This housing carries and insulates the live parts of a 600 V meter adapter. Datum: board face z = 0, meter axis x = y = 0. V-0; 10,000 a year.

- Seven bars, 5 thick, z = 6 to 21, at least 4.1 apart, on the attached centrelines; fault force 6 N/mm. The meter pushes them down with 220 N.
- Eight clamps at 19.5 pitch, y = -126; feet 13 x 35, down to z = 2; each twists with 13.6 N·m.
- Neutral contact, 11.2 wide, at (11.2, -37.5), z = 17; 2.9 x 9.5 tapping screw.
- Frame sleeves 9.4, spigots 7.3 from z = 11 to 8.5, at (0, 70.5) and (±79.5, -74.5).
- Board screws, 1/4 inch, at (±79.5, -94.5).
- Hanger, 26 x 3, in the back at the top.
- Sealing ring: rim 172 across, 3 thick, face z = 60.
- Cover, lowered to z = 26.5, reaching out under the lower rim; it brings one wall into each gap and a side wall, 1.7 thick, outside the outer bars at x = ±71.8. Its wings lie at z = 52.5 on posts at (±86.5, -136).
- Separate lower rim, with legs 19.4 x 1.6.

The cover has to come straight down and passes under the lower rim, so this piece carries only the upper part of the rim. That also suits a straight-pull mould parting along the stepped wall tops. I use V-0 polycarbonate with a 3 mm floor, outer walls of 2.5 mm at the foot and 0.5 degrees of draft.

A 1.7 mm wall stands in each gap between phase bars and leaves room for the cover's wall beside it. Webbed braces back the outer sides in a fault. Ribs with tops at z = 6 take the meter's push.

Each clamp foot sits in a slot 13.3 mm wide, sunk to z = 2. Walls rise 7 mm above the floor round it, and 3 mm end walls tie the sides together against the tightening torque.

The neutral contact stands on a 7.2 mm boss with a 2.6 mm pilot, sized so that the tapping screw doesn't crack it; two cheeks stop it turning. A channel in the back takes the hanger, and grooves in the sides guide the lower rim's legs.

The model, in CadQuery:

```python
"""Rear housing."""

from math import atan2, cos, degrees, dist, radians, sin, tan
import cadquery as cq

WALL, RIB, PLAY, SNUG, ROOT_R = 2.5, 2, 0.3, 0.15, 0.6
FAR = 200  # beyond every piece
DRAFT = 0.5
LEAN = tan(radians(DRAFT))
FLOOR, DECK, SHOULDER, RIM_TOP = 3, 26.5, 45.5, 60
POST_TOP = 52.5
CHEEK_TOP = 31
RIM_R, RIM_T, BORE_R, SEAM = 86, 3, 79.1, 11.5
SPLAY, SIDE_U, NECK_U, HOOK_U = 7, 78.6, 73.8, 79.8
SIDE_V, GROOVE_V, SIDE_END_V, HOOK_V, NECK_V = -21, -33.5, -55, -59, -112.5
LEG_T = 1.6
FIX_X, SLEEVE_Y, MOUNT_Y, LUG_Y = 79.5, -74.5, -94.5, 70.5
SLEEVES = [(0, LUG_Y), (-FIX_X, SLEEVE_Y), (FIX_X, SLEEVE_Y)]
MOUNTS = [(-FIX_X, MOUNT_Y), (FIX_X, MOUNT_Y)]
MOUNT_D = 7
MOUNT_BORE = 7.5  # narrows to 7 at the back
WELL_D, SOCKET_R, SEAT = 10.2, 6.8, 8.5  # sockets for the sleeves, with wells for the screw heads in the back
SPIGOT_D = 7.3
HANGER_W = 26
HANGER_CORNER = 8
HANGER_END = LUG_Y - 8
PITCH = 19.5
TERMINAL_Y = -126
TERMINALS = [(k - 3.5) * PITCH for k in range(8)]
HALF_W = 87
FRONT = -159
HOOD_BACK = -103.5
BAY_BACK = -100
GUSSET_X = 77
SILL_FRONT = -152
STOP_W = 5.4
GAUGE_Y = -155.5
STRIP_LENGTH = 38.1
POSTS = [(x, -136) for x in (-86.5, 86.5)]
POST_D = 14
POST_BORE = 10.4
COLLAR_W = 16.8
COLLAR_L = 35
STEM_W = 13
STEM_Z = 2
NEST_W, NEST_H, NEST_END, NEST_LEAD = 17.6, 7, 3, 0.8
OUTER_X, INNER_X, ROW_Y = 36.5, 11.2, 37.5
JAWS = [(-OUTER_X, ROW_Y), (-INNER_X, ROW_Y), (OUTER_X, ROW_Y), (OUTER_X, -ROW_Y), (-INNER_X, -ROW_Y), (-OUTER_X, -ROW_Y)]
NEUTRAL_AT = (INNER_X, -ROW_Y)
POCKET_L = 24.2
JAW_W = 18
NEUTRAL_W = 11.2
NEUTRAL_Z = 17
PILOT_D = 2.6
PEDESTAL_D = 7.2
CHEEK_H = 5
RIVET_GAP = 9
BAR_T, BAR_R, LANE = 5, 7.5, 9.25
BAR_H, BAR_Z = 15, 6
BAR_TOP = BAR_Z + BAR_H
BAR_END = TERMINAL_Y - COLLAR_L / 2
SLANT, SLANT_Y, LOAD_Y, LOW_TAIL = 25, 3.5, -10, -61.5
LINE_Y = 21  # keeps the first bend clear of the jaw
TOP_TAIL, LINK_Y = 53, -78
PAD_OFF = 13
CRADLES = [cq.Location((x, y + (PAD_OFF if y > 0 else -PAD_OFF), 0)) for x, y in JAWS] + [cq.Location((0, LINK_Y, 0), (0, 0, 1), 90)]
TERRACES = [(24, 32, 0.4), (10, 48, 0.8)]  # width, front, height
BUTTON, BUTTON_D, BUTTON_PIP = (56, 40.5), 7, 3
ORIGIN, UP = (0, 0, 0), (0, 0, 1)


def side(*points):
    """Points (U, V) of the neck's right side, as (x, y)."""
    c, s = cos(radians(SPLAY)), sin(radians(SPLAY))
    return [(u * c - v * s, u * s + v * c) for u, v in points]


def both(points):
    """A right half outline, drawn from top to bottom, and its mirror image."""
    return [(-x, y) for x, y in points] + points[::-1]


def slant(x, lanes=0):
    """The point at x on the diagonal bar, or so many lanes beside it."""
    return x, SLANT_Y + x * tan(radians(SLANT)) + lanes * LANE / cos(radians(SLANT))


def lane(n):
    return TERMINALS[0] + n * LANE


RIB_END, MID_X, OUTSIDE_X, RIB_R, CRADLE_L = BAY_BACK - 3, 24, TERMINALS[6] - LANE / 2, 5, 6
BARRIER_T, LAP = 1.7, 0.9
BARRIERS = [
    [(-MID_X, TOP_TAIL), (-MID_X, LINE_Y - LANE / 2), (lane(0.5), LINE_Y - LANE / 2), (lane(0.5), -87), (-3 * PITCH - LAP, -95), (-3 * PITCH - LAP, RIB_END)],
    [slant(28, 0.5), slant(lane(1.5), 0.5), (lane(1.5), -79), (-2 * PITCH - LAP, -85), (-2 * PITCH - LAP, RIB_END)],
    [slant(40, -0.5), slant(lane(2.5), -0.5), (lane(2.5), -66), (-PITCH - LAP, -76), (-PITCH - LAP, RIB_END)],
    [(69, LOAD_Y + LANE / 2), (4, LOAD_Y + LANE / 2)],
    [(-MID_X, LOW_TAIL - 5), slant(-MID_X, -1.5), (-6, LOAD_Y - LANE / 2), (3 * PITCH - LAP, LOAD_Y - LANE / 2), (3 * PITCH - LAP, RIB_END)],
    [(2 * PITCH + LAP, RIB_END), (2 * PITCH + LAP, -78), (OUTSIDE_X, -68), (OUTSIDE_X, LOAD_Y - 1.5 * LANE), (BAR_R - INNER_X, LOAD_Y - 1.5 * LANE)],
]
SIDE_X, SIDE_Y, BRACE_WEBS = 71.8, 12, (-16, -34, -56)
BRACES = [[(s * (SIDE_X + 2 * LAP), y) for y in (SIDE_Y, LOW_TAIL)] for s in (-1, 1)]
NEUTRAL_LEFT = [(0, POCKET_L / 2 - 1 - ROW_Y), (0, LOW_TAIL)]  # single wall beside the neutral jaw


def corners(x0, x1, y0, y1):
    return [(x0, y0), (x1, y0), (x1, y1), (x0, y1)]


def beside(path, left):
    """A path moved so far to its left."""
    ways = [cq.Vector(a[1] - b[1], b[0] - a[0], 0).normalized() for a, b in zip(path, path[1:])]
    points = [cq.Vector(p[0], p[1], 0) + (u + v) * (left / (1 + u.dot(v))) for p, u, v in zip(path, ways[:1] + ways, ways + ways[-1:])]
    return [(p.x, p.y) for p in points]


def between(low, high, z, height):
    """The solid between an outline at z and another one, with as many corners, at a height from it."""
    low = [(x, y, z) for x, y in low]
    high = [(x, y, z + height) for x, y in high]
    walls = zip(low, low[1:] + low[:1], high[1:] + high[:1], high)
    faces = [cq.Face.makeFromWires(cq.Wire.makePolygon([cq.Vector(*p) for p in ring], close=True)) for ring in (low, high, *walls)]
    return cq.Workplane(obj=cq.Solid.makeSolid(cq.Shell.makeShell(faces)))


def rise(points, z, height, angle=DRAFT):
    """Extrudes a level outline up or down from z; its walls lean in by angle."""
    turn = sum(a[0] * b[1] - a[1] * b[0] for a, b in zip(points, points[1:] + points[:1]))
    ring = points if turn > 0 else points[::-1]
    end = beside(ring[-1:] + ring + ring[:1], abs(height) * tan(radians(angle)))[1:-1]
    return between(ring, end, z, height)


def spread(solid, places):
    return cq.Workplane().pushPoints(places).eachpoint(lambda place: solid.moved(place), True)


def blocks(places, width, length, z, height, angle=DRAFT):
    """Rectangles in places, raised with leaning walls."""
    return spread(rise(corners(-width / 2, width / 2, -length / 2, length / 2), z, height, angle).val(), places)


def discs(places, r, z, height, angle=DRAFT, seam=-90):
    """Circles in places, raised with leaning walls that close at the angle seam."""
    end = r - abs(height) * tan(radians(angle))
    cone = cq.Solid.makeCone(r, end, abs(height), cq.Vector(0, 0, z), cq.Vector(0, 0, height))
    return spread(cone.rotate(cq.Vector(0, 0, 0), cq.Vector(0, 0, 1), seam), places)


def barrier(path, left=0, width=BARRIER_T):
    """A wall with rounded corners that runs so far to the left of a path."""
    half, slim = width / 2, (DECK - FLOOR) * LEAN
    path = beside(path, left)
    headings = [degrees(atan2(b[1] - a[1], b[0] - a[0])) for a, b in zip(path, path[1:])]
    turns = [0] + [(b - a + 180) % 360 - 180 for a, b in zip(headings, headings[1:])] + [0]
    section = [(RIB_R - half, FLOOR), (RIB_R + half, FLOOR), (RIB_R + half - slim, DECK), (RIB_R - half + slim, DECK)]
    body = cq.Workplane()
    for a, b, heading, before, after in zip(path, path[1:], headings, turns, turns[1:]):
        start = RIB_R * tan(radians(abs(before) / 2))
        end = dist(a, b) - RIB_R * tan(radians(abs(after) / 2))
        top = corners(start + (0 if before else slim), end - (0 if after else slim), slim - half, half - slim)
        leg = between(corners(start, end, -half, half), top, FLOOR, DECK - FLOOR)
        if after:
            bend = cq.Workplane("XZ").polyline(section).close().revolve(abs(after), (0, 0, 0), (0, 1, 0))
            bend = bend.rotate(ORIGIN, UP, -90 if after > 0 else 90 + after)
            leg = leg.union(bend.translate((end, RIB_R if after > 0 else -RIB_R, 0)))
        body = body.union(leg.rotate(ORIGIN, UP, heading).translate((a[0], a[1], 0)))
    return body


def channel(margin, z, height):
    """The hanger's inner end, larger by margin."""
    shape = cq.Sketch().rect(HANGER_W + 2 * margin, 2 * HANGER_W).vertices().fillet(HANGER_CORNER + margin)
    middle = HANGER_END - PLAY - margin + HANGER_W
    return cq.Workplane("XY", origin=(0, middle, z)).placeSketch(shape).extrude(height, taper=DRAFT)


def tub():
    """The rear housing's outside, solid and at full height."""
    hook = side((SIDE_U, SIDE_V), (SIDE_U, SIDE_END_V + 3), (HOOK_U, SIDE_END_V + 1), (HOOK_U, HOOK_V), (HOOK_U - LEG_T, HOOK_V), (HOOK_U - LEG_T, SIDE_END_V))
    shape = both(hook + side((NECK_U, SIDE_END_V), (NECK_U, NECK_V)) + [(HALF_W, FRONT)])
    body = discs([(0, 0)], BORE_R + WALL, 0, RIM_TOP, -DRAFT).union(rise(shape, 0, RIM_TOP, -DRAFT))
    for places, r in ((SLEEVES[1:], SOCKET_R), (POSTS, POST_D / 2 - POST_TOP * LEAN)):
        body = body.union(discs(places, r, 0, RIM_TOP, -DRAFT))
    return body


inner, nests = SIDE_U - WALL, [(x, TERMINAL_Y) for x in TERMINALS]

groove = side((inner, SIDE_V), (inner, GROOVE_V + WALL), (NECK_U + 0.5, GROOVE_V + WALL), (NECK_U + 0.5, GROOVE_V), (inner, GROOVE_V), (inner, SIDE_END_V + WALL))
neck = side((NECK_U - WALL, SIDE_END_V + WALL), (NECK_U - WALL, NECK_V))
room = discs([(0, 0)], BORE_R, FLOOR, RIM_TOP, -DRAFT)
room = room.union(rise(both(groove + neck + [(HALF_W - WALL, FRONT - 5)]), FLOOR, RIM_TOP, -DRAFT))
room = room.cut(discs(SLEEVES[:1], SOCKET_R, FLOOR, RIM_TOP))
for place, r in ((SLEEVES[2], SOCKET_R), (MOUNTS[1], MOUNT_D / 2 + RIB), (POSTS[1], POST_D / 2 + POST_TOP * LEAN)):
    room = room.cut(discs([place], r, FLOOR, RIM_TOP, seam=0).mirror("YZ", union=True))
# walls between and beside the bars
for path in BARRIERS:
    room = room.cut(barrier(path, -LAP))
for path in [*BRACES, NEUTRAL_LEFT]:
    room = room.cut(barrier(path))
# webs from the braces to the outer wall
for y in BRACE_WEBS:
    web = rise(corners(SIDE_X + 2 * LAP, HALF_W, y - RIB / 2, y + RIB / 2), FLOOR, BAR_TOP - FLOOR)
    room = room.cut(web.mirror("YZ", union=True))
room = room.faces("<Z").edges().fillet(ROOT_R)
room = room.union(cq.Workplane("XY", origin=(0, LUG_Y, DECK)).circle(SOCKET_R + 0.5).extrude(RIM_TOP))

gusset = rise(corners(GUSSET_X - 1, HALF_W - 1, SILL_FRONT - RIB / 2, SILL_FRONT + RIB / 2), FLOOR, CHEEK_TOP - FLOOR - 2)
gusset = gusset.intersect(
    cq.Workplane("XZ")
    .polyline([(GUSSET_X, FLOOR), (HALF_W, FLOOR), (HALF_W, CHEEK_TOP), (GUSSET_X + (CHEEK_TOP - FLOOR) / 4, CHEEK_TOP)])
    .close()
    .extrude(FAR, both=True)
).mirror("YZ", union=True)

housing = tub().cut(room)

# the rim, from its bore over the face to the wall beneath
rim = (
    cq.Workplane("XZ")
    .polyline([(BORE_R + 1, RIM_TOP), (RIM_R - 0.5, RIM_TOP), (RIM_R, RIM_TOP - 0.5), (RIM_R, RIM_TOP - RIM_T + 0.4), (BORE_R + WALL, RIM_TOP - RIM_T)])
    .close()
    .revolve(184 + 2 * SEAM, (0, 0, 0), (0, 1, 0))
    .rotate(ORIGIN, UP, -SEAM - 2)
)
housing = housing.union(rim)

# what is cut from the wall: over the shoulders, the neck, the posts and the cheeks
seam = [(0, 0), (FAR, -FAR * tan(radians(SEAM)))]
neck = side((NECK_U + 2 * PLAY, -28), (NECK_U + 2 * PLAY, HOOK_V - 3), (FAR, HOOK_V - 3))
back = HOOD_BACK - WALL - 2 * PLAY
for z, shape in ((SHOULDER, both(seam + [(FAR, SLEEVE_Y)])[1:]), (DECK, both(neck + [(FAR, back)])),
                 (POST_TOP, corners(-FAR, FAR, -FAR, SLEEVE_Y)), (CHEEK_TOP, corners(-FAR, FAR, -FAR, SILL_FRONT))):
    housing = housing.cut(rise(shape, z, RIM_TOP + 1 - z, -DRAFT))
housing = housing.union(gusset)

# terraces below the hanger's channel
for w, front, high in TERRACES:
    r, top = w / 2, w / 2 - high * LEAN
    y0, y1 = front + r, LUG_Y - r
    cap = cq.Workplane(obj=cq.Solid.makeCone(r, top, high, cq.Vector(0, 0, FLOOR), cq.Vector(0, 0, 1), 180))
    terrace = between(corners(-r, r, y0, y1), corners(-top, top, y0, y1), FLOOR, high)
    terrace = terrace.union(cap.translate((0, y1, 0))).union(cap.rotate(ORIGIN, UP, 180).translate((0, y0, 0)))
    housing = housing.union(terrace)
for d, high in ((BUTTON_D, 0.2), (BUTTON_PIP, 0.8)):
    housing = housing.union(discs([BUTTON], d / 2, FLOOR, high))

# cradles for the bars, and nests whose end walls take the collars' tightening torque
cradle_sides = [place * cq.Location((s * (BAR_T + 2 * PLAY + RIB) / 2, 0, 0)) for place in CRADLES for s in (-1, 1)]
housing = housing.union(blocks(nests, NEST_W, COLLAR_L + 2 * (PLAY + NEST_END), FLOOR, NEST_H))
housing = housing.union(blocks(cradle_sides, RIB, CRADLE_L, FLOOR, NEST_H))
# sunk into the floor, with a lead-in at the top
for z, lean in ((STEM_Z, DRAFT), (FLOOR + NEST_H - NEST_LEAD, 35)):
    housing = housing.cut(blocks(nests, STEM_W + 2 * SNUG, COLLAR_L + 2 * PLAY, z, FLOOR + NEST_H - z, -lean))
    if z > FLOOR:
        housing = housing.cut(blocks(CRADLES, BAR_T + 2 * PLAY, CRADLE_L, z, FLOOR + NEST_H - z, -lean))
# notches where the bars enter the nests
notches = [(x, y + (COLLAR_L + NEST_END) / 2) for x, y in nests]
housing = housing.cut(blocks(notches, BAR_T + 2 * PLAY, 2 * NEST_END, BAR_Z - PLAY, NEST_H, -5))

# floors of the cradles, and seats that take the meter's push
rivets = [(x, y + s * RIVET_GAP / 2) for x, y in JAWS for s in (-1, 1)]
for places, w, l in ((CRADLES, BAR_T + RIB, RIB), (JAWS, RIB, JAW_W - 2), (rivets, BAR_T, RIB)):
    housing = housing.union(blocks(places, w, l, FLOOR, BAR_Z - FLOOR))

# pedestal of the neutral jaw
housing = housing.union(
    discs([NEUTRAL_AT], PEDESTAL_D / 2, FLOOR, NEUTRAL_Z - FLOOR)
    .union(blocks([NEUTRAL_AT], BARRIER_T, JAW_W - 2, FLOOR, NEUTRAL_Z - FLOOR))
    .union(blocks([NEUTRAL_AT], NEUTRAL_W + RIB, BARRIER_T, FLOOR, NEUTRAL_Z - FLOOR))
)
# cheeks that keep it from turning
cheeks = [(NEUTRAL_AT[0] + s * (NEUTRAL_W + RIB) / 2, NEUTRAL_AT[1]) for s in (-1, 1)]
housing = housing.union(blocks(cheeks, RIB, JAW_W - 2, FLOOR, NEUTRAL_Z + CHEEK_H - FLOOR))

# sills of the wire entries, and the stop of the middle divider
sills = [(x, (SILL_FRONT + BAR_END - 1) / 2) for x in TERMINALS]
housing = housing.union(blocks(sills, COLLAR_W, BAR_END - 1 - SILL_FRONT, FLOOR, 1))
housing = housing.union(rise(corners(-STOP_W / 2, STOP_W / 2, SILL_FRONT - 0.5, SILL_FRONT + 1), FLOOR, 1))

# ticks and arrows of the strip gauge
arrow = [(2, 0), (-0.5, 1.2), (-0.5, 0.3), (-3, 0.3), (-3, -0.3), (-0.5, -0.3), (-0.5, -1.2)]
gauge = cq.Workplane("XY", origin=(0, GAUGE_Y, FLOOR)).pushPoints([(-STRIP_LENGTH / 2, 0), (STRIP_LENGTH / 2, 0)]).rect(0.6, 4)
for s in (-1, 1):
    gauge = gauge.polyline([(s * (STRIP_LENGTH / 2 - 4 + x), y) for x, y in arrow]).close()
housing = housing.cut(gauge.extrude(-0.3))

# channel for the hanger in the back
high = SEAT + WALL - FLOOR
housing = housing.union(channel(PLAY + WALL, FLOOR, high).intersect(discs([(0, 0)], BORE_R + 1, FLOOR, high)))
# room in the back for the hanger and the screw heads
housing = housing.cut(channel(PLAY, 0, SEAT)).cut(discs(SLEEVES[1:], WELL_D / 2 + PLAY, 0, SEAT))

for places, d, top, bottom in ((SLEEVES, WELL_D, DECK, SEAT + WALL), (MOUNTS, MOUNT_BORE, DECK, 0), (POSTS, POST_BORE, POST_TOP, 0),
                               (SLEEVES, SPIGOT_D + 2 * PLAY, SEAT + WALL, SEAT), ([NEUTRAL_AT], PILOT_D, NEUTRAL_Z, FLOOR)):
    housing = housing.cut(discs(places, d / 2, top, bottom - top))

result = housing
```
